Carries a small air cylinder's force from piston to load. Datum: its outer tip.

- Outer end: M5 thread for the load and a 4 mm thick nut, with a grip for a 5 mm spanner.
- Bush of 6.00 mm bore and a rod seal: they run on the length from 18 to 41 mm.
- Piston: a 6 mm hole from 42.1 to 54.5 mm, a 140 degree cone, then a 4.1 mm hole that ends at 58.8 mm, chamfered to 4.7 mm. It must sit without play.
- An O-ring 4.2 x 1 seals inside the 6 mm hole.
- An end wall stands 2.9 mm behind the piston, which may overrun by 1.3 mm.
- Load: 141 N of thrust; rarely 2 kN, either way.
- Damp, unoiled air. Needed: 20,000 a year.

The rod must resist damp air, run in a bush and hold the piston in very little length. Only 1.6 mm is free behind the piston, too little for a nut, so a 4 mm stem is riveted over with a head 6 mm across and 1 mm high. Stainless 304 is ductile enough for that.

Both ends are turned from bright bar and the running length is ground to 5.96 mm, 0.04 mm under the bush. A 140 degree shoulder matches the piston's cone and bears 2000/11.1 = 180 MPa. The stem carries 159 MPa in tension. The head shears at 2000/(π x 4.1 x 1.3) = 119 MPa, close to what annealed 304 yields at; cold riveting hardens it, but I want it tested.

The O-ring groove has a 4.4 mm root for a fifth of squeeze. The stud is 12.5 mm long with 11 mm of thread, followed by two milled flats, 5 mm across.

The part in CadQuery (millimetres):

```python
"""Piston rod. Stud, spanner flats, running length, gasket groove, shoulder and riveted stem. The tip is z = 0; before riveting the stem is plain up to stem_end."""

from math import radians, tan
import cadquery as cq

BORE = 16
STROKE = 10
TRAVEL = STROKE + 0.4  # from bumper to bumper, so that the stroke keeps its +1/0 at all tolerances
EDGE = 0.3  # broken edges and small lead-ins
LEAD = 30  # degrees of the lead-ins that seals pass
MOAT_DEPTH = 1.5
COVER_AT = MOAT_DEPTH
COVER_LENGTH = 13
GASKET_GROOVE_W = 1.3
BUSH_BORE = 6
ROD_D = BUSH_BORE - 0.04  # running fit in the bushing
ROD_OUT = 16
ROD_THREAD = 5
STUD_LENGTH = 12.5
TIP_CHAMFER = 0.5
FLATS = 5
SHOULDER_AT, SHOULDER_POINT, SHOULDER_EDGE = 38.5, 140, 0.2  # the piston stops on a shoulder, coned like a drill's point
STEM_D, RIVET_D, RIVET_HIGH = 4, 6, 1  # the stem behind it is riveted over the piston
ROD_GASKET_AT = 34.5
ROD_GASKET_ROOT_D = 4.4
BUMPER_THICK = 3
PISTON_BORE = 6
PISTON_EYE = STEM_D + 0.1
PISTON_LENGTH = 13.1
PISTON_AT = COVER_AT + COVER_LENGTH + TRAVEL + BUMPER_THICK
NECK_W = 1.3
BEAD_W = 0.5
NOSE = NECK_W + BEAD_W
PISTON_END_AT = PISTON_AT + PISTON_LENGTH
RIVET_AT = PISTON_END_AT + NOSE


def half_section(*points):
    """A closed wire for revolving about Z, from (diameter, z) corners."""
    return cq.Workplane("XZ").polyline([(d / 2, z) for d, z in points]).close()


def groove(root_d, top_d, z, width):
    """The half section of a square groove."""
    return half_section((root_d, z), (top_d, z), (top_d, z + width), (root_d, z + width))


def lead(d0, d1):
    """Length of a lead-in between two diameters."""
    return abs(d1 - d0) / 2 / tan(radians(LEAD))


def shoulder_at(d):
    """Where the cone on which the piston sits has this diameter."""
    return SHOULDER_AT + (PISTON_BORE - d) / 2 / tan(radians(SHOULDER_POINT / 2))


stem_end = None

edge_d, seat = ROD_D - 2 * SHOULDER_EDGE, ROD_OUT + RIVET_AT
shoulder, root = ROD_OUT + shoulder_at(edge_d), ROD_OUT + shoulder_at(STEM_D)
if stem_end:
    end = [(STEM_D, stem_end - EDGE), (STEM_D - 2 * EDGE, stem_end), (0, stem_end)]
else:
    end = [(STEM_D, seat - EDGE), (PISTON_EYE, seat - EDGE), (PISTON_EYE + 2 * EDGE, seat), (RIVET_D, seat),
           (RIVET_D, seat + RIVET_HIGH - EDGE), (RIVET_D - 2 * EDGE, seat + RIVET_HIGH), (0, seat + RIVET_HIGH)]

rod = half_section(
    (0, 0), (ROD_THREAD - 2 * TIP_CHAMFER, 0), (ROD_THREAD, TIP_CHAMFER), (ROD_THREAD, STUD_LENGTH),
    (ROD_D, STUD_LENGTH + lead(ROD_THREAD, ROD_D)), (ROD_D, shoulder - lead(edge_d, ROD_D)), (edge_d, shoulder), (STEM_D, root), *end
).revolve(360, (0, 0, 0), (0, 1, 0))
rod = rod.cut(
    groove(ROD_GASKET_ROOT_D, BORE, ROD_OUT + ROD_GASKET_AT, GASKET_GROOVE_W).revolve(360, (0, 0, 0), (0, 1, 0))
)
flats = (
    cq.Workplane("XY", origin=(0, 0, STUD_LENGTH))
    .rarray(FLATS + ROD_D, 1, 2, 1)
    .rect(ROD_D, ROD_D)
    .extrude(ROD_OUT - STUD_LENGTH)
)

result = rod.cut(flats)
```
